A transformer's finned tank turns its corners in flat panels, joined by upright welds that must hold oil for decades. This part stands behind one such weld, inside the tank.
- The two panels meet at a turn of 11°; their sheets are 1.2 or 1.5 thick
- Both panels must lie flat on it, and the weld may run into it
- The fins' openings start 17 from the seam on each side and must stay free
- Above and below are steel bands, their edges 715 apart. Their outside is rolled to a curve, which touches the panels' inside 20 from the seam and lies 1.0 behind the seam itself. The last 8 of the seam at each end runs over them
- Oil at up to 33 kPa, and small movements of the fins as the oil swells
- 7,200 a year

Two edges of 1.2 mm sheet leave an arc nothing to melt into, and a burnt hole there is an oil leak. A strip behind the seam gives the weld a root and sets the angle of the panels.

It is cut from 2 mm S235, thicker than either sheet, so metal remains behind the weld. One bend of 11° along the middle lets each panel lie flat on its own leg. A flat strip would touch them only at its edges and leave a gap of 12 x sin 5.5° = 1.2 behind the weld.

The legs are 12 wide. That gives each sheet a broad seat and stays 5 short of the fin's opening, so the strip doesn't throttle the oil.

At 715 long, it reaches exactly from band to band. The bands take over as backing for the last 8 at each end, but less closely: they are rolled round where the panels are flat, and lie 20 x tan 2.75° = 1.0 behind the seam. There the weld must be run with enough filler to close that gap and join the band. The inside radius of the bend is 2.

The model, in FreeCAD:

```python
"""Fan backing."""

import FreeCAD as App
import Part
from FreeCAD import Vector
from math import cos, radians, sin

FIN_H = 715
FAN_STEP = 11
BACKING_W = 24
BACKING_T = 2


def polar(r, angle):
    return Vector(r * cos(radians(angle)), r * sin(radians(angle)), 0)


def bent_section(end, knee, turn, thickness, radius):
    """The section of a strip bent once, at x = 0, with that inside radius; knee and end lie on its middle line."""
    centre = Vector(0, knee - (radius + thickness / 2) / cos(radians(turn / 2)), 0)
    left, right = 90 + turn / 2, 90 - turn / 2
    outer = radius + thickness

    # Ends of the strip, square to the middle line
    start = Vector(-end.x, end.y, 0)
    start_out = start + polar(thickness / 2, left)
    start_in = start - polar(thickness / 2, left)
    end_out = end + polar(thickness / 2, right)
    end_in = end - polar(thickness / 2, right)

    # Outside and inside of the bend
    out_arc = [centre + polar(outer, a) for a in (left, 90, right)]
    in_arc = [centre + polar(radius, a) for a in (right, 90, left)]

    edges = [
        Part.LineSegment(start_out, out_arc[0]).toShape(),
        Part.Arc(*out_arc).toShape(),
        Part.LineSegment(out_arc[2], end_out).toShape(),
        Part.LineSegment(end_out, end_in).toShape(),
        Part.LineSegment(end_in, in_arc[0]).toShape(),
        Part.Arc(*in_arc).toShape(),
        Part.LineSegment(in_arc[2], start_in).toShape(),
        Part.LineSegment(start_in, start_out).toShape(),
    ]
    return Part.Face(Part.Wire(edges))


turn = FAN_STEP

knee = -BACKING_T / 2 / cos(radians(turn / 2))
end = polar(BACKING_W / 2, -turn / 2) + Vector(0, knee, 0)
section = bent_section(end, knee, turn, BACKING_T, BACKING_T)
section.translate(Vector(0, 0, -FIN_H / 2))
piece = section.extrude(Vector(0, 0, FIN_H))

result = piece
Part.show(result)
```
